The left wall of an open cargo box is a 2 mm aluminium sheet, 626 mm long and 350 mm high. Its upper edge bends when people or goods lean on it with 200 N, spread over its length. Stiffen it from inside.

- Datum: the front wall's inner face, and the side wall's top edge and inner face.
- Holes of 4.1 mm in the side wall, 33 mm below the top, at 51, 261, 441, 557 and 585 mm. The last two also hold the tailgate's staple.
- An edge trim covers the top 20 mm of the wall.
- A stiffener on the front wall has its upper face 23 mm below the top and ends 2.5 mm short of the side wall. It is to be joined through two 4.1 mm holes, at 10 and 22 mm, 11 mm from the side wall.
- Goods pass from above: reach at most 30 mm into the box.
- Outdoors, with scraping cargo. Yearly need: 40.

Between the trim and the front stiffener there are 3 mm of height, room for one 2 mm flange. A stock 20 x 20 x 2 mm angle fits: one leg lies level in that gap, the other hangs down on the wall, past the front stiffener's end with 0.5 mm to spare. It only has to be sawn, drilled and deburred, with the edges that hands meet broken by 0.2 to 0.5 mm, and bare 6063-T6 stands both weather and scraping.

The level leg works against the push. Spread over the length, and with both ends taken as held, 200 N gives 200 x 624 / 8 = 15.6 Nm. The angle's section modulus is about 200 mm³, so it sees 78 MPa, under half its yield. In fact the wall's rear end is free at the top; how far it gives way is to be tested.

At 624 mm it runs almost the full wall. Five rivet holes sit 12 mm below its upper face, two of them shared with the staple, which so pulls on 4 mm of metal. Two more in the level leg tie it to the front stiffener.

The model, in OpenSCAD:

```openscad
/*
Rim angle left.

It is drawn along z, which runs forward; the front wall's inner face is at z = 181.
x runs from the side wall's inner face into the box, y down from 21 mm below the wall's top edge.
*/

$fn = 96;
eps = 0.01;

RIVET_HOLE = 4.1;

function about(middle, half) = [middle - half, middle + half];

DECK_Z = 360;
RAIL_H = 15;
RAIL_TOP = DECK_Z + RAIL_H;
BEARER = 41;
BOX_FRONT = -183;
BOX_REAR = 445;
BOX_Y = 248;
BOX_H = 350;
BOX_T = 2;
BOX_Z = RAIL_TOP + BEARER;
BOX_TOP = BOX_Z + BOX_H;
LAP_XS = [BOX_FRONT + 12, BOX_FRONT + 24];  // rivets through the rim angles' corners
LAP_Y = BOX_Y - 13;
HIGH_RIVET = BOX_TOP - 33;
RIM_RIVETS = [-130, 80, 260];
STAPLE_X = 390;

// Equal angle along z, its heel on the axis.
module angle_bar(leg, start, end, t = BOX_T) {
    translate([0, 0, start])
        linear_extrude(end - start)
            polygon([[0, 0], [leg, 0], [leg, t], [t, t], [t, leg], [0, leg]]);
}

RIM_ANGLE_Z = HIGH_RIVET + 12;

module rim_angle(side) {
    ends = [side * (BOX_FRONT + 3), side * (BOX_REAR - 1)];
    difference() {
        angle_bar(20, min(ends), max(ends));
        for (x = concat(RIM_RIVETS, about(STAPLE_X, 14)))
            translate([-eps, RIM_ANGLE_Z - HIGH_RIVET, side * x])
                rotate([0, 90, 0])
                    cylinder(d = RIVET_HOLE, h = BOX_T + 2 * eps);
        for (x = LAP_XS)
            translate([BOX_Y - BOX_T - LAP_Y, -eps, side * x])
                rotate([-90, 0, 0])
                    cylinder(d = RIVET_HOLE, h = BOX_T + 2 * eps);
    }
}

rim_angle(-1);
```
